Please design the piece that closes the back of a dispensing robot's base. Measure x from the base's middle, y back from its front face and z up from the bench.

- The floor pan is 477.1 wide, with its back face at y 493.8 and its underside at z 19, where your cover should end too. It has M4 nuts at z 31: one in each side at y 469, two in the back at x ±100.
- Column covers end at y 440, with outer faces at x ±240; yours should run flush with them.
- The deck's top is at z 139 and its edges at x ±237.5. Its skin stops at x ±209.7, and the bare strips outside that need covering behind the columns.
- A 60 mm fan blows out at x 130, z 84, with M4 inserts on a 50 square.
- A mains inlet snaps into 27.5 x 31.5 at x -150, z 85.
- An M4 earth stud presses in at x -100, z 60. Its ring terminal, 8 across, sits inside and needs bare metal under it.

Fingers must not reach the fan. It comes off for service. We need 300 a year.

The cover only encloses and carries a fan and an inlet, so 1.2 mm DC01 is enough, laser-cut, folded and powder coated. At 300 a year that needs no tooling. The earth stud's hole and a 12 mm circle round it on the inside are masked from the coat, so that the terminal bears on bare steel.

In plan it is a U, 480 wide, with sides from y 440.3 to 495. That leaves a 0.3 seam to the column covers and 0.25 of play a side over the pan, for the coat and the scatter of the bends. The M4 holes toward the pan are 5 mm for the same reason.

At the top of each side a shoulder folds inward to x 210. Its underside lies at z 139, on the deck, so it covers the bare strip up to the skin.

The fan blows through seven upright slots, 4 mm wide and 37 to 56 long, cut in the cover itself. They give about 1,300 mm² of opening, yet stay too narrow for a finger, so no separate grille is needed.

The part in CadQuery (millimetres):

```python
"""Rear cover."""

import math
import cadquery as cq

CLEARANCE = {3: 3.4, 4: 4.5, 5: 5.5, 6: 6.6, 10: 11}
COVER_HOLE = 5  # for M4, with room for the scatter of bends
COVER_T = 1.2
COVER_BEND = 2 * COVER_T
SEAM = 0.3
BASE_HALF, BASE_DEPTH, BASE_BOTTOM, DECK_Z = 240, 495, 19, 139
RIM_SCREW_Z = 31
REAR_COVER_SCREWS = (469,)
REAR_SCREWS = (-100, 100)
INLET_AT = (-150, 85)
INLET_CUT = (27.5, 31.5)
FAN_AT = (130, 84)
FAN_PITCH = 50
COLUMN_X, COLUMN_Y, COLUMN_T, COLUMN_COVER_HALF = 217.5, 378, 15, 62
COLUMN_INNER = COLUMN_X - COLUMN_T / 2
COLUMN_REAR = COLUMN_Y + COLUMN_COVER_HALF
EARTH_AT = (-100, 60)

start, top = COLUMN_REAR + SEAM, DECK_Z + COVER_T

cover = (
    cq.Workplane("XY", origin=(0, start, BASE_BOTTOM))
    .box(2 * BASE_HALF, BASE_DEPTH - start, DECK_Z - 2 - BASE_BOTTOM, centered=(True, False, False))
    .edges("|Z and >Y").fillet(COVER_BEND)
    .faces("<Y or <Z or >Z").shell(-COVER_T)
)

# shoulders behind the columns
shoulder = (
    cq.Workplane("XY", origin=(COLUMN_INNER, start, top - 15))
    .box(BASE_HALF - COLUMN_INNER, BASE_DEPTH - COVER_BEND - 1 - start, 15, centered=False)
    .edges("|Y and >X and >Z").fillet(COVER_BEND)
    .faces("|Y or <X or <Z").shell(-COVER_T)
)
cover = cover.union(shoulder).union(shoulder.mirror("YZ"))

# screws in the sides
cover = cover.cut(
    cq.Workplane("YZ")
    .pushPoints([(y, RIM_SCREW_Z) for y in REAR_COVER_SCREWS])
    .circle(COVER_HOLE / 2)
    .extrude(BASE_HALF + 1, both=True)
)

# openings in the back
back = cq.Workplane("XZ", origin=(0, BASE_DEPTH, 0))
cover = (
    cover
    .cut(back.pushPoints([(x, RIM_SCREW_Z) for x in REAR_SCREWS]).circle(COVER_HOLE / 2).extrude(COVER_T))
    .cut(
        cq.Workplane("XZ", origin=(FAN_AT[0], BASE_DEPTH, FAN_AT[1]))
        .rarray(FAN_PITCH, FAN_PITCH, 2, 2)
        .circle(CLEARANCE[4] / 2)
        .extrude(COVER_T)
    )
    .cut(back.pushPoints([EARTH_AT]).circle(4 / 2).extrude(COVER_T))
    .cut(back.pushPoints([INLET_AT]).rect(*INLET_CUT).extrude(COVER_T))
)
for x in range(-21, 22, 7):  # fan grille
    cover = cover.cut(
        back.pushPoints([(FAN_AT[0] + x, FAN_AT[1])])
        .slot2D(round(2 * math.sqrt(28 ** 2 - x ** 2)), 4, 90)
        .extrude(COVER_T)
    )

result = cover
```
